- Datum: axis of a fixed 2 mm steel pin in a small gearbox, z = 0 on the gearbox's outer face.
- Job: halve the speed from one neighbour and drive the output gear. Both turn on an axis 12 mm away.
- Driven by: 16 teeth, module 0.5, 20 degrees, shift +0.1, z = 6.0 to 9.1. A larger wheel on that neighbour begins at z = 9.1.
- Drives: 32 teeth, shift -0.1, z = 1.5 to 5.9.
- Below it, a thrust face at z = 1.4.
- Above it on the pin, a gear with 12 teeth, 7.3 mm across, ending at z = 8.8. Its 3.8 mm hub reaches down to z = 7.8.
- The motor's pinion ends at z = 9.4, 11.25 mm from the pin, and overlaps this gear's path in plan.
- Torque: 0.12 N m when stalled.
- 24,000 a year, greased.

With 12 mm between axes, the mating gears ask for 32 teeth on the wheel and 16 on the pinion. The pinion has the hard job: 0.12 N m at 4 mm radius is 30 N. Over the 4.4 mm mesh that is about 40 MPa at the tooth root, so I make it 4.7 mm long to keep nearly the whole face engaged. The wheel carries half that force and is 2.5 mm wide.

The wheel's back is at z = 8.7, which leaves 0.7 mm under the motor's pinion and 0.4 mm under the neighbour's larger wheel. A recess in it, 4.4 mm across and 1.1 mm deep, takes the upper gear's hub.

It is moulded in acetal, with a 2.1 mm bore that runs free on the pin. The neighbour's larger wheel passes close over this back, so the gate sits in a well 0.6 mm deep, 4.8 mm from the axis and outside the upper gear's teeth.

CAD program (CadQuery, mm):

```python
"""Third gear."""

import math
import cadquery as cq

MODULE = 0.5
PRESSURE_ANGLE = 20
BACKLASH = 0.08
STAGES = ((9, 36, 0.4), (12, 36, 0.3), (16, 32, 0.1), (16, 32, 0.1))
TIP_LAND = 0.3 * MODULE
THIRD_GEAR_Z = (1.5, 6.2, 8.7)
FIRST_HUB_D, FIRST_HUB_L, FIRST_HUB_CLEAR = 3.8, 1, 0.3  # lengthens the first gear's bore, in a recess of the third
GATE_WELL_D, GATE_WELL_FLOOR_D, GATE_WELL_DEPTH = 2, 1.7, 0.6  # sinks the stub of a gate below a gear's running face
THIRD_WELL_X = 4.8
END_PLAY = 0.1
PIN_D = 2
PIN_CHAMFER = 0.2
BORE_PLAY = 0.1  # of the bore on the pin; with as much in the neighbour's bore and in its axle's bearing, neither mesh opens by more than 0.15, at a contact ratio of 1.15 or more


def gear_outline(z, teeth, shift, half_pitch=False):
    """Involute teeth with round roots, with a tooth on +x, or a gap if turned by half a pitch."""
    pitch_r, alpha = MODULE * teeth / 2, math.radians(PRESSURE_ANGLE)
    base_r, root_r, tip_r = pitch_r * math.cos(alpha), pitch_r + MODULE * (shift - 1.25), pitch_r + MODULE * (shift + 1)
    thickness = MODULE * (math.pi / 2 + 2 * shift * math.tan(alpha)) - BACKLASH / 2

    def half_angle(r):
        phi = math.acos(min(base_r / r, 1))
        return thickness / (2 * pitch_r) + math.tan(alpha) - alpha - math.tan(phi) + phi

    while 2 * tip_r * half_angle(tip_r) < TIP_LAND:
        tip_r -= 0.01
    radii = [base_r + (tip_r - base_r) * part for part in (0, 0.15, 0.4, 0.7, 1)]
    step = 2 * math.pi / teeth

    def point(tooth, r, side):
        angle = (tooth + half_pitch / 2) * step + side * half_angle(r)
        return r * math.cos(angle), r * math.sin(angle)

    outline = cq.Workplane("XY", origin=(0, 0, z)).moveTo(*point(0, base_r, -1))
    for k in range(teeth):
        outline = (
            outline
            .spline([point(k, r, -1) for r in radii[1:]], includeCurrent=True)
            .threePointArc(point(k, tip_r, 0), point(k, tip_r, 1))
            .spline([point(k, r, 1) for r in radii[-2::-1]], includeCurrent=True)
            .threePointArc(point(k + 0.5, root_r, 0), point(k + 1, base_r, -1))
        )
    return outline.close()


def pinion_outline(z, stage, half_pitch=False):
    return gear_outline(z, STAGES[stage][0], STAGES[stage][2], half_pitch)


def wheel_outline(z, stage, half_pitch=False):
    return gear_outline(z, STAGES[stage][1], -STAGES[stage][2], half_pitch)


def circles(part, radius, z):
    """The round edges of that radius at that height."""
    return part.edges("%CIRCLE").filter(lambda e: abs(e.radius() - radius) < 1e-3 and abs(e.Center().z - z) < 1e-3)


def gate_well(x, back):
    """The dimple in a gear's back on whose floor it is gated."""
    return cq.Workplane(
        obj=cq.Solid.makeCone(
            GATE_WELL_FLOOR_D / 2, GATE_WELL_D / 2, GATE_WELL_DEPTH, pnt=cq.Vector(x, 0, back - GATE_WELL_DEPTH)
        )
    )


stage = 2
half_pitch = True
recess = FIRST_HUB_L + END_PLAY

end, shoulder, back = THIRD_GEAR_Z
bore_r = (PIN_D + BORE_PLAY) / 2

wheel = wheel_outline(shoulder, stage, half_pitch).extrude(back - shoulder)
pinion = pinion_outline(end, stage + 1, half_pitch).extrude(shoulder - end)
gear = (
    wheel.union(pinion)
    .faces(">Z").workplane(origin=(0, 0, back))
    .cboreHole(2 * bore_r, FIRST_HUB_D + 2 * FIRST_HUB_CLEAR, recess)
)
gear = circles(gear, bore_r, back - recess).chamfer(PIN_CHAMFER)

result = gear.cut(gate_well(THIRD_WELL_X, back))
```
